A belt wheel sits inside a hollow aluminium beam on two 6001 bearings (12 mm bore, 8 mm wide, inner ring 17.1 mm outside). Measured along the axis from the wheel's middle, the bearings' outer faces are at 15 mm to each side and the beam's inner faces at 24 mm. One of these parts fills the gap at each side, carries the bearing and lets an M8 screw pass. A loose sleeve of 12.2 mm bore lies between the bearings and needs centring. The wheel, complete with both parts, is lowered between the faces on to flat ledges 8.1 mm below the axis. The belt pulls with up to 1,500 N, half to each part. 400 a year.

The wheel must go in as one unit, so each spacer has to stay on its bearing unaided. It is turned from C45 with a spigot of 12.01 mm, a light press in the 12 mm bore.

The spigot is 11 mm long: 8 mm through the bearing and 3 mm into the sleeve, which it centres. A 0.5 mm lead-in starts it.

The shoulder is 16 mm across, so it touches only the inner ring, and its radius is 0.1 mm less than the ledge's depth below the axis. It is 8.95 mm long. Two spacers and the wheel make 47.9 mm between faces 48 mm apart: they drop in freely, and the screw closes the last 0.1 mm.

The bore is 8.2 mm. Half the belt's pull shears the spigot's 60 mm² at 12 MPa.

The model, in CadQuery:

```python
"""Idler spacer.

z = 0 is the shoulder's face on the bearing, 15 mm from the wheel's middle; z points along the spigot toward that middle.
"""

import cadquery as cq

LEAD_IN = 0.5
B6001_BORE = 12
SLIP = 0.01
SPACER_D, SPACER_L, SPACER_SPIGOT, SPACER_BORE = 16, 8.95, 11, 8.2

SPIGOT_R = (B6001_BORE + SLIP) / 2
SPACER = [
    (SPACER_BORE / 2, -SPACER_L),
    (SPACER_D / 2, -SPACER_L),
    (SPACER_D / 2, 0),
    (SPIGOT_R, 0),
    (SPIGOT_R, SPACER_SPIGOT - LEAD_IN),
    (SPIGOT_R - LEAD_IN, SPACER_SPIGOT),
    (SPACER_BORE / 2, SPACER_SPIGOT),
]

spacer = cq.Workplane("XZ").polyline(SPACER).close().revolve(360, (0, 0, 0), (0, 1, 0))

result = spacer
```
